Job: close the open end of a small planet carrier and hold the free ends of its three pins. Measure in mm backwards from the ends of the carrier's posts. The pins are 3 across, hardened, 9 from the axis at 60°, 180° and 300°, and reach 2.9. The posts stand at 0°, 120° and 240°, between radii 6 and 13; they are solid steel, 3.3 wide inside and 8 halfway out, and may be tapped. Behind lies a fixed thrust washer, 20 to 28 across, with its face at 3.4; the carrier needs 0.3 to 0.5 of end float against it. A fixed tube, 12 across, stands in the middle, and the surrounding bore is 28.2. The carrier turns at 500 rpm in grease. Each pin carries 119 N, 356 at peak, about half of it at this end. 1,500 a year.

Half of 356 N on a 3 mm pin is a small load, but the plate also rubs on a hardened washer, so I choose 42CrMo4 steel. It is turned from bar and parted off.

At 3 mm thick it leaves 0.4 mm of float and keeps the pins' ends 0.1 mm under its face. The pin holes are 2.98 mm for a press fit, which supports the pins at both ends.

Three countersunk M2.5 screws hold it to the posts. Their heads lie 0.1 mm under the rear face, because that face runs on the washer. The sinks are 5.8 mm wide and the ring is narrow: 12.8 mm inside to clear the tube by 0.4 mm, and 26 mm outside to match the posts. I put the screws on a 9.7 mm radius, midway, which leaves 0.2 mm of flat rim on either side of each sink.

CAD program (CadQuery, mm):

```python
"""Carrier retainer. Its rear face, which runs on the washer, is at z = 0; the carrier's posts end at z = 3."""

import math
import cadquery as cq

CLEARANCE = {2: 2.4, 2.5: 2.9, 3: 3.4, 4: 4.3}
SUNK_HEAD_D = 5.6
SUNK_BELOW = 0.1  # the screw heads lie under the rear face, which runs on the thrust washer
EDGE = 0.2
PRESS = 0.02
POST_ANGLES = (0, 120, 240)
SUN_TEETH = 18
PLANET_TEETH = 27
PLANET_ANGLES = (60, 180, 300)
FIRST_MODULE = 0.4
FIRST_PIN_D = 3
FIRST_CARRIER_D = 26
RETAINER_BORE = 12.8
RETAINER_H = 3
RETAINER_SCREW_R = 9.7
SINK_D = SUNK_HEAD_D + 2 * SUNK_BELOW
FIRST_ORBIT = FIRST_MODULE * (SUN_TEETH + PLANET_TEETH) / 2


def polar(radius, angle):
    return radius * math.cos(math.radians(angle)), radius * math.sin(math.radians(angle))


def pattern(radius, angles):
    return [polar(radius, angle) for angle in angles]


plate = (
    cq.Workplane("XY")
    .circle(FIRST_CARRIER_D / 2)
    .circle(RETAINER_BORE / 2)
    .extrude(RETAINER_H)
    .edges("%CIRCLE")
    .chamfer(EDGE)
    .faces(">Z")
    .workplane(origin=(0, 0, 0))
    .pushPoints(pattern(FIRST_ORBIT, PLANET_ANGLES))
    .hole(FIRST_PIN_D - PRESS)
    # the screws go in from the rear
    .faces("<Z")
    .workplane(origin=(0, 0, 0))
    .pushPoints(pattern(RETAINER_SCREW_R, POST_ANGLES))
    .cskHole(CLEARANCE[2.5], SINK_D, 90)
)

result = plate
```
